This pinion passes 0.25 N·m, at stall, from one wheel of a servo's gear train to the next, and runs at about 1,160 rpm in grease on a fixed 1.5 mm pin. Measured from its own lower end, the wheel that drives it has a soft steel web from 0 to 2.2 mm, whose hole can take any shape; the wheel that it drives, 9.0 mm away, fills 2.4 to 4.6 mm and has 35 teeth of module 0.4, shifted −0.5, at 20°. A support ends 0.05 mm below it and a bush begins at 4.65 mm. The yearly need is 12,000.

Ten teeth follow from 2 × 9.0 / 0.4 − 35. So few would be undercut, and a shift of +0.5 avoids that. Tooth force at stall is 0.25 / 0.002 = 125 N, so the part is hobbed from 16MnCr5 and case-hardened.

Over the lower 2.2 mm the teeth are turned down from 5.12 to 4.415 mm. They press into a toothed hole of 4.4 and turn the pinion by their flanks, at roughly 13 MPa. The step left above them seats on the web.

The bore is 1.55 mm. Its 0.05 mm of play allows for shrinkage in the quench and the press, since a hole this small is hard to grind afterwards. About 0.9 mm of steel remains under the teeth.

The full teeth are 2.4 mm long and cover the whole driven wheel.

CAD program (FreeCAD, mm):

```python
"""Second pinion."""

import math
import FreeCAD as App
import Part
from FreeCAD import Vector

HIGH_SEAM = 12.2
GAP = 0.2
LIP_H = 0.8
DECK_TOP = HIGH_SEAM + LIP_H
PINION_2 = (0.4, 10, 0.5)
OUTPUT_WHEEL = (0.5, 32, -0.5)
PRESSURE_ANGLE = 20
BACKLASH = 0.03
GEAR_EDGE = 0.15
SINTER_PLAY = 0.01  # more backlash for the train's moulded output wheel only; this pinion gets none of it
FOOT_H, FOOT_W, TOPPING = 0.35, 0.25, 0.1  # in modules: the fillet at a tooth's root; what a pinion's tips are shortened by
FACE_1, FACE_2, FACE_3, FACE_4 = 0.9, 1.4, 2.2, 3.6
STUB_2 = 4.4
STUB_PRESS = 0.015
GEAR_1_Z = DECK_TOP + GAP
GEAR_2_Z = GEAR_1_Z + FACE_1 + GAP
OUTPUT_Z = GEAR_2_Z + FACE_2 + GAP
WHEEL_3_Z = OUTPUT_Z + FACE_4 + GAP
GEAR_TOP = WHEEL_3_Z + FACE_3
BELL_DEPTH = 3.0
BELL_H = WHEEL_3_Z - GAP - GEAR_2_Z
PINION_2_Z = GEAR_2_Z + BELL_DEPTH
PINION_2_L = GEAR_TOP - PINION_2_Z
END_PIN_D = 1.5
FAST_PLAY = 0.05
BORE_2 = END_PIN_D + FAST_PLAY


def tip_d(gear):
    module, teeth, shift = gear
    return module * (teeth + 2 + 2 * shift - 2 * TOPPING * (shift > 0))


def root_d(gear):
    module, teeth, shift = gear
    return module * (teeth - 2.5 + 2 * shift)


def flank(gear):
    """One involute flank from its foot to the tip, as (radius, degrees from the middle of the tooth)."""
    module, teeth, shift = gear
    a = math.radians(PRESSURE_ANGLE)
    base = module * teeth / 2 * math.cos(a)
    thinning = BACKLASH / 2 + SINTER_PLAY * (gear == OUTPUT_WHEEL)
    half = (math.pi / 2 + 2 * shift * math.tan(a) - thinning / module) / teeth + math.tan(a) - a
    first, last = (math.sqrt(max((d / 2 / base) ** 2 - 1, 0.01)) for d in (root_d(gear) + 2 * FOOT_H * module, tip_d(gear)))
    rolls = [first + (last - first) * k / 4 for k in range(5)]
    return [(base * math.hypot(1, t), math.degrees(half - t + math.atan(t))) for t in rolls]


def polar(radius, degrees):
    return Vector(radius * math.cos(math.radians(degrees)), radius * math.sin(math.radians(degrees)), 0)


def tangent_arc(start, end, tangent):
    """An arc that leaves start along the unit vector tangent."""
    chord = end - start
    toward_middle = tangent + chord * (1 / chord.Length)
    middle = start + toward_middle * (chord.Length / toward_middle.Length ** 2)
    return Part.Arc(start, middle, end).toShape()


def tooth_outline(gear):
    """The section of a spur gear's tooth on +x."""
    side, root = flank(gear), root_d(gear) / 2
    (foot_r, foot), (top_r, top) = side[0], side[-1]
    heel_r, heel = root - 0.02, foot + math.degrees(FOOT_W * gear[0] / root)
    flanks, fillets = [], []
    for way in (-1, 1):
        curve = Part.BSplineCurve()
        curve.interpolate([polar(r, way * a) for r, a in side])
        flanks.append(curve.toShape())
        fillets.append(tangent_arc(polar(foot_r, way * foot), polar(heel_r, way * heel), polar(-1, way * foot)))
    tip = Part.Arc(polar(top_r, -top), Vector(top_r, 0, 0), polar(top_r, top)).toShape()
    bottom = Part.LineSegment(polar(heel_r, heel), polar(heel_r, -heel)).toShape()
    return Part.Face(Part.Wire([flanks[0], tip, flanks[1], fillets[1], bottom, fillets[0]]))


gear = PINION_2
length = PINION_2_L
bore_d = BORE_2
stub = STUB_2
shoulder = BELL_H - BELL_DEPTH

tips, bore = (stub + STUB_PRESS) / 2, bore_d / 2
axis = Vector(0, 0, 1)
lead = Vector(0, 0, GEAR_EDGE)

tooth = tooth_outline(gear).extrude(Vector(0, 0, length))
teeth = [tooth.rotated(Vector(0, 0, 0), axis, 360 * k / gear[1]) for k in range(gear[1])]
part = Part.makeCylinder(root_d(gear) / 2, length).multiFuse(teeth).removeSplitter()

# the teeth turned down to the stub, with a lead-in at its end
turned = Part.makeCone(tips - GEAR_EDGE, tips, GEAR_EDGE).fuse(Part.makeCylinder(tips, shoulder - GEAR_EDGE, lead))
ring = Part.makeCylinder(tip_d(gear), shoulder).cut(turned)
part = part.cut(ring.rotated(Vector(0, 0, 0), axis, 180 / gear[1]))  # its seam falls between two teeth

# the bore, with a lead-in at the same end
hole = Part.makeCone(bore + GEAR_EDGE, bore, GEAR_EDGE).fuse(Part.makeCylinder(bore, length - GEAR_EDGE, lead))
part = part.cut(hole)

result = part.removeSplitter()
Part.show(result)
```
